Dragged hose couplings knock against the painted rear wall of a firefighting robot, so a replaceable guard is wanted on each side of the inlet, 240 a year in all. From the inlet's axis, the coupling fills a circle of 60 mm radius. The wall has a recess round it that reaches 66 mm to each side and 65 mm down, with 30 mm corner radii. M4 nuts sit in the wall at 92 mm to the side, 1 and 51 mm below the axis. A raised frame runs across the wall with its edge 65 mm below the axis; its sides begin 102 mm out at the bottom and lean away higher up. The wall's top edge is 13 mm above the axis.

A guard that gets dented should be cheap to swap, so this is a flat plate on two M4 screws, with no bends. It is cut from 1.9 mm 5052 sheet and powder coated.

Its inner edge follows an arc of 66 mm radius about the inlet, which leaves 6 mm round the coupling. The arc runs from axis height down to 60° below it, so the plate also covers the lower corner of the recess, where a swinging coupling would strike.

The other edges are straight: 101 mm out, 64 mm down and 12 mm up. Each stays about 1 mm inside the frame, at the side and below, or the wall's edge, so the coated parts don't rub.

The two holes are 4.5 mm, for M4 with some play. Being flat and coated on both faces, one cut shape serves left and right when turned over, and dealers stock a single spare.

The model, in build123d:

```python
"""Rear panel. One of two that guard the hull beside the hose's coupling; x runs outward from the pipe's axis, y up."""

import math
from build123d import *

T2 = 1.9
T10 = 9.53
CLEAR = {3: 3.4, 4: 4.5, 5: 5.5, 6: 6.6, 8: 9, 10: 11}
SIDES = (-1, 1)
HULL_TOP = 233
NOTCH_Y, NOTCH_Z = 66, 155  # recess for the inlet and the hose's coupling
PANEL_Y, PANEL_SCREWS = 101, [(s * 92, z) for s in SIDES for z in (169, 219)]
WATER_Z = 220
FROM_TOP = (Align.CENTER, Align.CENTER, Align.MAX)


def polar(radius, degrees):
    return radius * math.cos(math.radians(degrees)), radius * math.sin(math.radians(degrees))


def outline(corners, plane=Plane.XY):
    """A sketch through corners (u, v). A third figure rounds the corner or, if negative, chamfers it; (u, v, "arc", r) is reached on an arc."""
    path, rounds = [], []
    for k, (u, v, *more) in enumerate(corners):
        here = Vector(u, v)
        if len(more) == 1 and more[0] < 0:
            path += [(here - (Vector(n[:2]) - here).normalized() * more[0], None) for n in (corners[k - 1], corners[(k + 1) % len(corners)])]
        else:
            path.append((here, more[1] if len(more) == 2 else None))
            rounds += [(here, more[0])] if len(more) == 1 else []
    with BuildSketch() as sketch:
        with BuildLine():
            for (a, _), (b, arc) in zip(path[-1:] + path, path):
                RadiusArc(a, b, arc) if arc else Line(a, b)
        make_face()
        for here, radius in rounds:
            fillet(sketch.vertices().sort_by_distance(here)[0], radius)
    face = sketch.sketch.face()
    return plane * (face if face.normal_at().Z > 0 else -face)


def holes(d, places, depth=T10):
    """Holes that go in from each place, against its z."""
    with Locations(*places):
        Cylinder(d / 2, depth, align=FROM_TOP, mode=Mode.SUBTRACT)


def on_top(points, z, sides=(1,)):
    return [Pos(x, s * y, z) for s in sides for x, y in points]


with BuildPart() as panel:
    low, high = NOTCH_Z + 1 - WATER_Z, HULL_TOP - 1 - WATER_Z
    toe = polar(NOTCH_Y, -60)
    extrude(outline([(toe[0], low, 1), (PANEL_Y, low, 2), (PANEL_Y, high, 2), (NOTCH_Y, high, 2), (NOTCH_Y, 0), (*toe, "arc", NOTCH_Y)]), T2 / 2, both=True)
    holes(CLEAR[4], on_top([(y, z - WATER_Z) for y, z in PANEL_SCREWS], T2))

result = panel.part
```
